This is the floor of a wire feeder that rides on a robot's elbow: it carries a 2.6 kg feed unit, which can push the wire with 250 N along a line 72 mm above its foot. Heights and lengths count from the midpoint between the four side screws of the bracket below, which is a channel 164 mm wide outside with holes for M6 at 77 mm ahead and behind, and two more on the right at 103 and 127 mm behind; its sides rise 12 mm above the screws, and each has a 93 × 7 mm slot at the screws' height, with its middle 13 mm behind. The feed unit's foot stands 22 mm up, with M5 threads at 50 mm behind and 30 mm ahead, 6 mm right and 24 mm left of the middle, and the case's two end panels have their inner faces 157.5 mm behind and 92.5 mm ahead; 300 a year.

The floor must join three things: the bracket under it, the feed unit on it and the end panels. One sheet folded into an upturned channel does this. Its skirts are 165 mm apart inside and go over the bracket, where screws go through both. The bracket is 164 mm wide, and skirts just as far apart would leave no play, so that paint and bending errors could make them jam. The extra 1 mm lets the tray drop on; the screws then draw the skirts in.

Steel sheet of 1.5 mm keeps the weight on the elbow low and welds well to the panels. The 33 mm skirts stiffen the long edges. The tray is 250 mm long, so both ends butt against the panels' inner faces.

A full wire push tips the feed unit with 250 × 0.072 = 18 N m. Over the 80 mm between its screws that is 225 N on each pair. The thin floor has to take this between the skirts, so its flexing is to be tested with a jammed wire.

The four main side holes are 7 mm, a little larger than M6 needs, so that the tray lines up with the bracket. A 93 × 7 mm slot runs along each skirt, over the one in the bracket.

The part in CadQuery (millimetres):

```python
"""Feeder tray. x runs ahead, y to the left and z up; the midpoint between the four side screws is at (95, 0, 278)."""

import cadquery as cq

CLEAR = {3: 3.4, 4: 4.5, 5: 5.5, 6: 6.6, 8: 9, 10: 11, 12: 13.5, 16: 18}

FEEDER_X = (-64, 189)
FEEDER_Y = 88
FEEDER_LOW = 298
SHEET_T = 1.5
TRAY_Y, TRAY_Z, TRAY_SKIRT = 84, FEEDER_LOW + 2, 267
SIDE_SCREWS_X, SIDE_SCREWS_Z = (18, 172), 278
FEED_SCREWS = [(x, y) for x in (45, 125) for y in (-6, 24)]
ARM_SCREWS = [(-32, SIDE_SCREWS_Z), (-8, SIDE_SCREWS_Z)]

TRAY_START = FEEDER_X[0] + SHEET_T
TRAY_LENGTH = FEEDER_X[1] - FEEDER_X[0] - 2 * SHEET_T


def block(y, top, r):
    """A block as long as the tray, y to each side, with its upper long edges rounded."""
    return (
        cq.Workplane("XY", origin=(TRAY_START, 0, TRAY_SKIRT))
        .box(TRAY_LENGTH, 2 * y, top - TRAY_SKIRT, centered=(False, True, False))
        .edges("|X and >Z")
        .fillet(r)
    )


# sheet bent with inner radius SHEET_T
tray = block(TRAY_Y, TRAY_Z, 2 * SHEET_T).cut(block(TRAY_Y - SHEET_T, TRAY_Z - SHEET_T, SHEET_T))

# through both sides of the tray
rail_slot = cq.Workplane("XZ").center(82, SIDE_SCREWS_Z).slot2D(86 + 7, 7).extrude(FEEDER_Y, both=True)
side_screws = (
    cq.Workplane("XZ")
    .pushPoints([(x, SIDE_SCREWS_Z) for x in SIDE_SCREWS_X])
    .circle(7 / 2)
    .extrude(FEEDER_Y, both=True)
)

# bundle arm screws, through the right side only
arm_screws = cq.Workplane("XZ").pushPoints(ARM_SCREWS).circle(CLEAR[6] / 2).extrude(FEEDER_Y)

# feed unit screws, through the top
feed_screws = (
    cq.Workplane("XY", origin=(0, 0, TRAY_Z))
    .pushPoints(FEED_SCREWS)
    .circle(CLEAR[5] / 2)
    .extrude(-2 * SHEET_T)
)

result = tray.cut(rail_slot).cut(side_screws).cut(arm_screws).cut(feed_screws)
```
